- Stiffens the bracket that carries a wire feeder behind a robot's elbow, which swings at up to 220°/s.
- Datum: where the faces of upright and shelf would meet in the inside corner.
- Bracket: 6 mm mild steel sheet, 66 mm wide, bent square with an inside radius of 8. The upright rises to 63 mm and the shelf runs back 328 mm.
- Bolts: M6 heads, 10 mm across, in two columns 42 mm apart on the upright, 35 and 53 mm up. There is room between the columns.
- Feeder: 3.4 kg, centred 198 mm back; its base starts 122 mm back.
- The bracket is painted after all joining is done.
- Spatter, vibration, knocks.
- 3,000 a year.

Strength isn't the problem: the feeder's 3.4 × 9.81 × 0.198 = 6.6 N m puts only about 17 MPa into the 6 mm shelf. Whipping is, because the elbow starts and stops all day.

A triangular rib in the corner shortens the free shelf from 198 mm to 85. Deflection goes with the cube of that length, so the shelf bends about a thirteenth as much.

The rib is laser-cut from 4 mm S235, which welds to the bracket without fuss. It runs 113 mm along the shelf and stops 9 mm before the feeder's base. Up the upright it reaches 59 mm, just short of the edge. It stands midway between the bolt columns, so a key still reaches every head.

The inner corner is cut off by 12 mm, to clear the 8 mm bend. The tips end blunt, 6 and 8 mm wide, since a sharp point would burn away in welding.

The part in build123d (millimetres):

```python
"""Bracket gusset. x runs forward to the upright, y up; the brief's datum, the inside corner, lies at x = 8, y = 95."""

import math
from build123d import *

def outline(circles, inset=0):
    """The face inside a band drawn anticlockwise round circles (x, y, r); a negative r is a hollow, 0 a sharp corner."""
    circles = [(Vector(x, y), r - inset) for x, y, r in circles]
    pairs = list(zip(circles, circles[1:] + circles[:1]))
    heads = [math.atan2(b.Y - a.Y, b.X - a.X) + math.asin((r - s) / (b - a).length) for (a, r), (b, s) in pairs]
    on = lambda centre, r, head: centre + Vector(math.sin(head), -math.cos(head)) * r
    edges = []
    for k, ((a, r), (b, s)) in enumerate(pairs):
        if r:
            sweep = (heads[k] - heads[k - 1]) % math.tau - math.tau * (r < 0)
            edges.append(Edge.make_three_point_arc(*(on(a, r, heads[k - 1] + sweep * f) for f in (0, 0.5, 1))))
        edges.append(Edge.make_line(on(a, r, heads[k]), on(b, s, heads[k])))
    return Face(Wire(edges))


def slab(circles, z0, z1, at=Plane.XY, inset=0):
    return Solid.extrude(at.offset(z0) * outline(circles, inset), at.z_dir * (z1 - z0))


REAR_PAD_X = 14
BRACKET_T = 6
SHELF_Z = 95
GUSSET_T = 4
GUSSET = [(-105, SHELF_Z, 0), (-4, SHELF_Z, 0), (REAR_PAD_X - BRACKET_T, SHELF_Z + 12, 0), (REAR_PAD_X - BRACKET_T, 154, 0), (0, 154, 0), (-105, SHELF_Z + 6, 0)]

with BuildPart() as gusset:
    add(slab(GUSSET, 0, GUSSET_T))

result = gusset.part
```
